The operator lifts this handle against a spring to unlatch a winch's shift lever, swings the lever and lets go. It slides on a 15.4 mm round stem, whose top end is the datum, and must rest on that end.

A latch plate 6.35 mm thick, with 24.8 mm round seats joined by a 17 mm slot, crosses the stem 67 to 74 mm below the datum when latched, tilted 14°. Under the plate the housing has a well 28 mm wide and 12 mm deep. The handle must lock in a seat by its side and come clear after 15 mm of lift.

From the stem's top rises a post: 10 mm thick for 21 mm, then 13 mm. Its 18.8 mm head has its underside at 48 mm, and a screw head on it ends at 58 mm. The spring, 17.5 mm outside and 42 mm long when fitted, pushes down from the post's head. A screwed cap with a 7/8-20 thread, 13 mm deep, must close the top; a recess in its underside, 11 mm wide and 8 mm deep, clears that screw head. A rubber boot with a 24 mm neck grips the outside. Hand force is up to 120 N, in rain and mud; 300 a year.

It is a turned tube, so I use free-cutting steel 11SMnPb30, zinc plated. The outside is 25.4 mm, which stretches the boot's neck slightly, and the length is 148 mm.

The lower bore, 15.5 mm, slides on the stem. A 6 mm web across the tube rests on the stem's end, carries the spring and meets the post's shoulder after 15 mm of lift. Above it a 21 mm bore clears the spring and the post's head.

The lower end is a nose of 22 mm diameter and 23 mm length. It reaches 82 mm below the datum, right through the latch plate. The plate therefore bears on a straight flank, and a push on the lever can't ride the nose out of its seat.

The top is threaded 16 mm deep. Only 1.6 mm of wall is left there, so the cap must be tightened by hand only, with medium thread lock to keep it from working loose.

The part in CadQuery (millimetres):

```python
"""Handle. z runs up the stem from the shift lever's pivot; the datum, the stem's top end, is at z = 182 (STEM_TOP)."""

import cadquery as cq

IN = 25.4
UNEF_78 = (22.23, IN / 20, 21)
STEM_D = 15.5
STEM_TOP = 182
HANDLE_D = IN
HANDLE_FOOT = 100
HANDLE_TOP = 248
NOSE_D, NOSE_L = 22, 23  # the nose passes right through the latch plate, so that its flank bears and a push can't cam it out
HANDLE_BORE = UNEF_78[2]
WEB_T = 6
POST_NECK = 10
KNOB_TAP = 16

r, hole = HANDLE_D / 2, POST_NECK / 2 + 0.25
handle = (
    cq.Workplane("XZ")
    .polyline([
        (STEM_D / 2, HANDLE_FOOT),
        (NOSE_D / 2 - 0.5, HANDLE_FOOT),
        (NOSE_D / 2, HANDLE_FOOT + 0.5),
        (NOSE_D / 2, HANDLE_FOOT + NOSE_L),
        (r, HANDLE_FOOT + NOSE_L + 2),
        (r, HANDLE_TOP),
        (HANDLE_BORE / 2, HANDLE_TOP),
        (HANDLE_BORE / 2, STEM_TOP + WEB_T),
        (hole, STEM_TOP + WEB_T),
        (hole, STEM_TOP),
        (STEM_D / 2, STEM_TOP),
    ])
    .close()
    .revolve(360, (0, 0, 0), (0, 1, 0))
)
knob_tap = cq.Workplane("XY", origin=(0, 0, HANDLE_TOP)).circle(UNEF_78[0] / 2).extrude(-KNOB_TAP)
handle = handle.cut(knob_tap)

result = handle
```
